- One sheet of the 46 mm long stator core of a 400 W servo motor. It carries twelve coils, one round each tooth.
- Datum: motor axis; +x runs through the middle of one tooth.
- Outside: an aluminium housing bored 54 mm, which is heated and shrinks onto the core.
- A 2.5 mm pin on +x stands 1 mm into that bore and must key the core.
- Inside: an eight-pole rotor, 29.3 mm in diameter.
- Each coil has 53 turns of 0.63 mm wire, to be laid in layers, over a 0.13 mm liner.
- Field frequency 200 Hz at 3,000 r/min; peak torque 3.82 N m; winding about 105 °C.
- Needed: 460,000 a year.

460,000 sheets a year call for a progressive die, and 0.5 mm M400-50A is suitable for 200 Hz; 92 sheets make the 46 mm.

Layered coils need open access to each tooth. The die therefore lances the yoke at the middle of every slot and pushes it back, leaving a web of about 0.5 mm. The ring stays whole while it is stacked and bonded, then cracks into twelve teeth for winding. Each joint ends in a 1.5 mm sidestep that keys the ring as it closes.

The bore is 30 mm, for 0.35 mm of air a side. Teeth are 3.8 mm wide. Their flux splits two ways, but not always evenly: with eight poles on twelve teeth, the yoke carries up to 0.58 of a tooth's peak. At the teeth's flux density that takes 2.2 mm. The slots run outwards until 1.9 mm of yoke is left behind their middles, so the flux density there peaks about 15% above the teeth's; the pinch is short, as the yoke widens towards each tooth but the one with the keyway.

The outside is 54.09 mm, 0.09 over the housing's bore, for the shrink fit. The keyway, 2.6 x 1.2 mm, lies behind a tooth. Its corners leave 1.6 mm to the slots beside that tooth, so the flux density peaks there at up to about 35% above the teeth's; behind the middle of a slot it would cut the yoke to about 0.6 mm.

CAD program (build123d, mm):

```python
"""Stator lamination. Twelve T segments. Between them the die lances the yoke and pushes it back, which leaves a thin web to hold the ring while it is stacked and bonded.
The stack is then cracked into its twelve teeth, each is wound alone in layers, and the stepped joints key the ring as it closes again."""

from math import cos, radians, tan
from build123d import *

SHRINK_FIT = 0.09
STATOR_D = 54
STATOR_BORE = 30
SHEET = 0.5
STATOR_KEYWAY = (2.6, 1.2)
SLOTS, TOOTH_W, NECK, SLOT_FLOOR, SLOT_MOUTH = 12, 3.8, 16, 24.3, 2
JOINT_W, JOINT_WEB, JOINT_STEP = 0.02, 0.5, 1.5
HALF_PITCH = 180 / SLOTS


def beside_slot_middle(x, gap=0):
    """The point that lies that gap short of the slot's middle plane, beside the tooth on +x."""
    return x, x * tan(radians(HALF_PITCH)) - gap / cos(radians(HALF_PITCH))


def across_slot(point):
    """The same point on the next tooth's side of the slot."""
    return tuple(Vector(point[0], -point[1]).rotate(Axis.Z, 2 * HALF_PITCH))[:2]


def coil_side(inset=0):
    """Corners of the room that one side of a coil has, beside the tooth on +x."""
    inner, outer, tooth = NECK + inset, SLOT_FLOOR - inset, TOOTH_W / 2 + inset
    return [beside_slot_middle(inner, inset), (inner, tooth), (outer, tooth), beside_slot_middle(outer, inset)]


def slot_outline():
    """Corners of one slot, which is centred half a pitch above +x and opens into the bore."""
    side = [*(beside_slot_middle(x, SLOT_MOUTH / 2) for x in (STATOR_BORE / 2 - 1.5, NECK)), *coil_side()[1:]]
    return [*side, *map(across_slot, side[-2::-1])]


JOINT_R = STATOR_D / 2 - JOINT_WEB

with BuildPart() as lamination:
    with BuildSketch():
        Circle((STATOR_D + SHRINK_FIT) / 2)
        Circle(STATOR_BORE / 2, mode=Mode.SUBTRACT)
        with PolarLocations(0, SLOTS):
            Polygon(*slot_outline(), align=None, mode=Mode.SUBTRACT)
        with PolarLocations(JOINT_R, SLOTS, HALF_PITCH):
            Rectangle(JOINT_R - NECK, JOINT_W, align=(Align.MAX, Align.MIN), mode=Mode.SUBTRACT)
            Rectangle(JOINT_W, JOINT_STEP, align=(Align.MAX, Align.MIN), mode=Mode.SUBTRACT)
        with Locations((STATOR_D / 2, 0)):  # keyway for the housing's pin, behind the tooth on +x
            Rectangle(2 * STATOR_KEYWAY[1], STATOR_KEYWAY[0], mode=Mode.SUBTRACT)
    extrude(amount=SHEET)

result = lamination.part
```
